This pin does two jobs in a hand-held spot welder: it stops the clamping crank in the open position, and it anchors the two springs that open the jaws.
- Datum: the gun's middle plane, square to the pin.
- The crank is 12 mm wide, centred, and comes to rest against the pin's side.
- The springs are of 1.4 mm wire and hook on 19.7 mm to each side. Each pulls with up to 48 N and must not creep sideways into the linkage.
- The pin sits in two 8 mm reamed holes in aluminium walls. Their inner faces are 55 mm apart and their outer faces 62 mm.
- A plastic case later covers both holes, 31.2 mm from the middle on each side.
- Worst load: someone lifts the 11 kg gun by its open lever, which presses the crank on the pin with about 880 N.
- Indoors, 3,000 a year.

The case shuts both holes, so the pin needs no fastening of its own. At 62 mm it ends level with the walls and has 0.2 mm of play to the case at each end.

Two grooves, 2 mm wide and 6 mm in diameter, hold the spring hooks at 19.7 mm from the middle. They weaken the pin, but near the walls, where it bends less.

With 880 N on the crank's 12 mm, the full section at the middle sees 11.6 N·m / 49 mm³ = 235 MPa. The inner edge of a groove sees 4.6 N·m / 21 mm³ = 220 MPa. Mild steel would be close to yielding, so I take 42CrMo4, turned, hardened, ground and zinc plated.

The diameter is 7.94 mm, for an easy fit in the reamed holes. Both ends have 0.5 mm chamfers, because the pin is pushed in from the side.

CAD program (CadQuery, mm):

```python
"""Stop pin."""

import cadquery as cq

PIN_D, PIN_PLAY = 8, 0.06
SPRING_Y = 19.7
HOOK_D = 6
HOOK_W = 2
STOP_PIN_L = 62

HOOKS = [(HOOK_D, s * SPRING_Y - HOOK_W / 2, HOOK_W) for s in (-1, 1)]


def pin(d, start, end, grooves):
    shaft = (
        cq.Workplane("XY", origin=(0, 0, start))
        .circle((d - PIN_PLAY) / 2)
        .extrude(end - start)
        .edges("%CIRCLE")
        .chamfer(0.5)
    )
    for groove, z, width in grooves:
        shaft = shaft.cut(ring(d, groove, width).translate((0, 0, z)))
    return shaft


def ring(outside, bore, length):
    return cq.Workplane("XY").circle(outside / 2).circle(bore / 2).extrude(length)


result = pin(PIN_D, -STOP_PIN_L / 2, STOP_PIN_L / 2, HOOKS)
```
